This is the turning floor of a pan-tilt camera, 100,000 a year, for dry rooms. Millimetres: z from the shelf, pan axis x=y=0, lens towards −x.

- Bearing outer ring: Ø37, z 15–22. Retainer below z 15: r 17–27, 2 mm screws at r 24, 0/120/240°.
- Motor: face z 30.6, shaft down, gland Ø8; 2.6 mm screws (−7, ±15.5).
- Ø1.8 lead: coils beneath the motor, z 23.6–29, r up to 14.3; rises at x 12.7 and needs anchoring.
- Standing at z 16.6, with 2 mm screws from below and 10×1.6 tabs: cheeks (±14.2, ±35.2), tabs y ±32; scoop (−38.6, ±13), tab x −40.7; speaker (33.4, ±15), tab x 36.8.
- Shell: inner r 44.6 at z 13, 2° taper, groove 0.4 deep there; ribs 0.9 thick from r 42.6 at 60/120/240/300° stand at z 16.6.
- Base: deck z 11; stop 2.5° wide, at 330° in mid-travel, r 32.4–42.2, top z 12.8; 16° buttress inside r 32.4. Travel 355°, 2 N m.
- Wall mounting: 0.16 N m tipping.

Nearly everything in the body stands on this part, so one ABS moulding carries all the seats in one tool. It draws straight; the parting line steps round the snap barbs. The bosses of the motor's two screws straddle the cup's wall, so each has two drafts. Outside the cup they widen downward; inside it that draft would stand 0.07 mm a side in the way of the core, which draws down. There they narrow downward instead, from 5.4 mm across at z 29 to 5.27 mm at z 23.6, and stay just outside the coil's r 14.3.

The floor is 1.6 mm thick, from z 15 to 16.6. At its centre it rises into a cup that holds the bearing, houses the coiled lead and ends in the motor's deck. The bearing's seat is straight for 2.8 mm from its shoulder and drafted below.

Four ribs, 1.2 mm thick and 4.8 mm high, run from the cup towards the rim. They carry the 0.16 N m on a wall.

The stop lug is 2.5 degrees wide where it meets the base's, which leaves 355 degrees. 2 N m gives 53 N and about 10 MPa; above that it widens to 5.5 degrees at the floor.

Four forks clock the shell's ribs with 0.1 mm a side, and four barbs hold its groove. The lead leaves through a slot with a rounded lower edge and is tied to a post.

The model, in CadQuery:

```python
"""Chassis."""

import math
import cadquery as cq

WALL = 1.6
RIB = 1.2
PIN_DRAFT = 0.7
PLAY = 0.1  # a side, between located mouldings
LEAD_IN = 0.3
TILT_Z = 92.5
PAN_TRAVEL = 355
PILOT_D = 1.6
CLEAR_D = 2.3
BOSS_D = 4.4
MOTOR_PILOT_D = 2.1
MOTOR_BOSS_D = 5.4
DECK_Z = 11
STOP_R0 = 32.8
STOP_H = 1.8
STOP_GAP = 0.5
STOP_ANGLE, STOP_ARC = 150, (360 - PAN_TRAVEL) / 2  # the chassis' lug; the base's stands opposite
BEARING_OD = 37
BEARING_W = 7
BEARING_Z = 15
BEARING_TOP = BEARING_Z + BEARING_W
LAND = 2.8  # the bearing's seat is straight this far from its shoulder, and drafted beyond; the outer ring is captive, with up to 0.1 of end float
OUTER_SHOULDER_R = 17
LEAD_EDGE_R = 0.6
TIE_POST_D = 2.4
TIE_POST_H = 8
RETAINER_R, RETAINER_CIRCLE, RETAINER_ANGLES = 27, 24, (0, 120, 240)
FLOOR_TOP = BEARING_Z + WALL
FLOOR_RIB_H = 3 * WALL
SKIRT_Z, SKIRT_GAP, MOTOR_DECK_Z = 12, 0.4, 30.6
EXIT_X = 11
EXIT_W = 5
EXIT_L = 12
DECK_POST_X = 14.9
TAB_W = 10
FORK_L, FORK_H = 4, 3
DOME_R = 43.5
SHELL_WALL = 1.7
TAPER = 2
INSIDE_R = DOME_R - SHELL_WALL
LINER_R = INSIDE_R - 0.15  # what slides into the shell
SEAT_RIB_T = 0.9
SEAT_RIB_ANGLES = (60, 120, 240, 300)
SNAP_Z, SNAP_DEPTH, BARB_ARC, BARB_ANGLES = 13, 0.4, 10, (45, 135, 225, 315)  # a groove inside the rim, and the chassis' barbs
SCOOP_FEET = ((-38.6, -13), (-38.6, 13))
CHEEK_Y = 31.2
CHEEK_FOOT_X = 14.2
CHEEK_FOOT_Y = 35.2
SHAFT_OFFSET = 7
EAR_PITCH = 31
GLAND_D = 8
EARS = [(side * EAR_PITCH / 2, -SHAFT_OFFSET) for side in (-1, 1)]
SPEAKER_X = 36
BAFFLE_FOOT = 15
PIN_SLOPE = math.tan(math.radians(PIN_DRAFT))


def polar(r, angle):
    return r * math.cos(math.radians(angle)), r * math.sin(math.radians(angle))


def side_r(dome, z):
    """Radius at height z of the tapered side that runs into a dome of that radius."""
    return dome / math.cos(math.radians(TAPER)) + (TILT_Z - z) * math.tan(math.radians(TAPER))


def revolved(points, arc=360):
    """A half section through (radius, height) points, revolved about z."""
    return cq.Workplane("XZ").polyline(points).close().revolve(arc, (0, 0, 0), (0, 1, 0))


def sector(r0, r1, start, arc, z):
    middle, end = start + arc / 2, start + arc
    return (
        cq.Workplane("XY", origin=(0, 0, z))
        .moveTo(*polar(r0, start))
        .lineTo(*polar(r1, start))
        .threePointArc(polar(r1, middle), polar(r1, end))
        .lineTo(*polar(r0, end))
        .threePointArc(polar(r0, middle), polar(r0, start))
        .close()
        .val()
    )


def cones(points, r0, r1, z0, z1):
    """A cone at each point, from radius r0 at height z0 to r1 at z1."""
    cone = cq.Solid.makeCone(r0, r1, abs(z1 - z0), cq.Vector(0, 0, z0), cq.Vector(0, 0, z1 - z0))
    return cq.Workplane("XY").pushPoints(points).eachpoint(lambda loc: cone.moved(loc))


def post(points, d, tip, root):
    """A boss or a core pin at each point: d across at its tip, drafted toward its root."""
    return cones(points, d / 2, d / 2 + abs(root - tip) * PIN_SLOPE, tip, root)


def bore(points, d, z0, z1):
    return cq.Workplane("XY", origin=(0, 0, min(z0, z1))).pushPoints(points).circle(d / 2).extrude(abs(z1 - z0))


def lead_in(points, d, mouth, end):
    """The chamfer at the mouth of a hole that runs toward end."""
    return cones(points, d / 2 + LEAD_IN, d / 2, mouth, mouth + math.copysign(LEAD_IN, end - mouth))


def seat(body, points, d, mouth, end):
    return body.cut(bore(points, d, mouth, end)).cut(lead_in(points, d, mouth, end))


def pilot(body, points, mouth, end, d=PILOT_D):
    """A drafted hole for a tapping screw: d across, 3 mm in."""
    pins = post(points, d - 2 * (abs(end - mouth) - 3) * PIN_SLOPE, end, mouth)
    return body.cut(pins).cut(lead_in(points, d, mouth, end))


def stop_lug(angle, r0, r1, *levels):
    """A pan stop through (height, arc) levels."""
    wires = [sector(r0, r1, angle - arc / 2, arc, z) for z, arc in levels]
    return cq.Workplane(obj=cq.Solid.makeLoft(wires, True))


def snap_section(short=0.0):
    """The shell's groove, or a barb that stops short of its floor: a catch at 45 degrees that draws the shell down, and a long lead-in above."""
    r, root = side_r(INSIDE_R, SNAP_Z), SKIRT_GAP + 0.15
    return [
        (r - root, SNAP_Z - SNAP_DEPTH - root),
        (r + SNAP_DEPTH - short, SNAP_Z - short),
        (r + SNAP_DEPTH - short, SNAP_Z + 0.5 - short),
        (r - root, SNAP_Z + 2.6 - 3 * short),
    ]


RETAINER_SCREWS = [polar(RETAINER_CIRCLE, a) for a in RETAINER_ANGLES]
CHEEK_SCREWS = [(x * CHEEK_FOOT_X, y * CHEEK_FOOT_Y) for y in (-1, 1) for x in (-1, 1)]
BAFFLE_FOOT_Z = -2.6
BAFFLE_SCREWS = [(SPEAKER_X + BAFFLE_FOOT_Z, y * BAFFLE_FOOT) for y in (-1, 1)]
PAN_MOTOR_SCREWS = [(y, x) for x, y in EARS]
SCOOP_TAB_X = -side_r(LINER_R, FLOOR_TOP) + 3.6


def make_chassis():
    ring, step, under = BEARING_OD / 2, BEARING_TOP + WALL, MOTOR_DECK_Z - WALL
    skirt, edge = (side_r(INSIDE_R - SKIRT_GAP, z) for z in (SKIRT_Z, FLOOR_TOP))

    # floor with its skirt, the seat of the 6805's outer ring, and the room for the power lead's loop
    chassis = revolved([
        (0, under), (OUTER_SHOULDER_R - 0.15, under), (OUTER_SHOULDER_R, BEARING_TOP), (ring, BEARING_TOP),
        (ring, BEARING_TOP - LAND), (ring + 0.1, BEARING_Z + LEAD_IN), (ring + 0.1 + LEAD_IN, BEARING_Z),
        (skirt - 1.5, BEARING_Z), (skirt - 1.4, SKIRT_Z), (skirt, SKIRT_Z), (edge, FLOOR_TOP - 0.5), (edge - 0.5, FLOOR_TOP),
        (ring + WALL + 0.1, FLOOR_TOP), (ring + WALL - 0.05, step), (OUTER_SHOULDER_R + WALL, step),
        (OUTER_SHOULDER_R + WALL - 0.15, MOTOR_DECK_Z), (0, MOTOR_DECK_Z),
    ])
    chassis = chassis.union(revolved([
        (RETAINER_R + PLAY, BEARING_Z), (RETAINER_R + PLAY, BEARING_Z - 1),
        (RETAINER_R + RIB, BEARING_Z - 1), (RETAINER_R + RIB, BEARING_Z),
    ]))

    # the stop lug flares above the base's, and is tied to the skirt
    chassis = chassis.union(stop_lug(
        STOP_ANGLE, STOP_R0, skirt - 1.3,
        (DECK_Z + STOP_GAP, STOP_ARC), (DECK_Z + STOP_H + 0.2, STOP_ARC), (BEARING_Z, 2.2 * STOP_ARC),
    ))

    barb = revolved(snap_section(0.05), BARB_ARC)
    for angle in BARB_ANGLES:  # the shell's rim springs over these
        chassis = chassis.union(barb.rotate((0, 0, 0), (0, 0, 1), angle - BARB_ARC / 2))

    gap = SEAT_RIB_T / 2 + PLAY
    fork = (
        cq.Workplane("YZ", origin=(edge - 0.6, 0, FLOOR_TOP))
        .polyline([(gap, 0), (gap + RIB, 0), (gap + RIB, FORK_H), (gap + 0.7, FORK_H), (gap, FORK_H - 1.2)])
        .close()
        .extrude(-FORK_L)
        .mirror("XZ", union=True)
    )
    for angle in SEAT_RIB_ANGLES:  # a fork clocks each of the shell's ribs
        chassis = chassis.union(fork.rotate((0, 0, 0), (0, 0, 1), angle))

    # ribs from the bearing's seat carry the body when it stands out from a wall
    chassis = chassis.union(
        cq.Workplane("XY", origin=(0, 0, FLOOR_TOP))
        .polarArray(31, 45, 360, 4)
        .rect(22.6, RIB)
        .extrude(FLOOR_RIB_H, taper=PIN_DRAFT)
    )

    chassis = chassis.union(post(RETAINER_SCREWS, BOSS_D, FLOOR_TOP + 3.4, FLOOR_TOP))
    chassis = pilot(chassis, RETAINER_SCREWS, BEARING_Z, FLOOR_TOP + 3.4)

    # the motor's bosses straddle the cup's wall: outside it they widen downward
    chassis = chassis.union(
        post(PAN_MOTOR_SCREWS, MOTOR_BOSS_D, MOTOR_DECK_Z, step)
        .cut(bore([(0, 0)], 2 * OUTER_SHOULDER_R + WALL, step, MOTOR_DECK_Z))
    )
    # inside it they narrow downward, as the core draws
    chassis = chassis.union(post(PAN_MOTOR_SCREWS, MOTOR_BOSS_D - 2 * (under - step) * PIN_SLOPE, step, under))
    chassis = pilot(chassis, PAN_MOTOR_SCREWS, MOTOR_DECK_Z, step + 1, MOTOR_PILOT_D)

    chassis = seat(chassis, [(0, 0)], GLAND_D + 2 * PLAY, MOTOR_DECK_Z, under)
    chassis = chassis.cut(
        cq.Workplane("XY", origin=(0, 0, under)).center(EXIT_X, 0).slot2D(EXIT_L, EXIT_W, 90).extrude(WALL)
    )
    chassis = chassis.edges(cq.selectors.BoxSelector(
        (EXIT_X - EXIT_W / 2 - 0.1, -EXIT_L / 2 - 0.1, under - 0.1),
        (EXIT_X + EXIT_W / 2 + 0.1, EXIT_L / 2 + 0.1, under + 0.1),
        boundingbox=True,
    )).fillet(LEAD_EDGE_R)

    chassis = chassis.union(post([(DECK_POST_X, 0)], TIE_POST_D, MOTOR_DECK_Z + TIE_POST_H, MOTOR_DECK_Z))
    chassis = chassis.cut(bore([*CHEEK_SCREWS, *SCOOP_FEET, *BAFFLE_SCREWS], CLEAR_D, BEARING_Z, FLOOR_TOP))

    # slots for the tabs of cheeks, scoop and baffle
    floor = cq.Workplane("XY", origin=(0, 0, BEARING_Z))
    chassis = chassis.cut(
        floor.pushPoints([(0, -CHEEK_Y - WALL / 2), (0, CHEEK_Y + WALL / 2)])
        .rect(TAB_W + 2 * PLAY, WALL + 2 * PLAY)
        .extrude(WALL)
    )
    chassis = chassis.cut(
        cq.Workplane("XY", origin=(0, 0, BEARING_Z))
        .pushPoints([(SCOOP_TAB_X, 0), (SPEAKER_X + WALL / 2, 0)])
        .rect(WALL + 2 * PLAY, TAB_W + 2 * PLAY)
        .extrude(WALL)
    )
    return chassis


result = make_chassis()
```
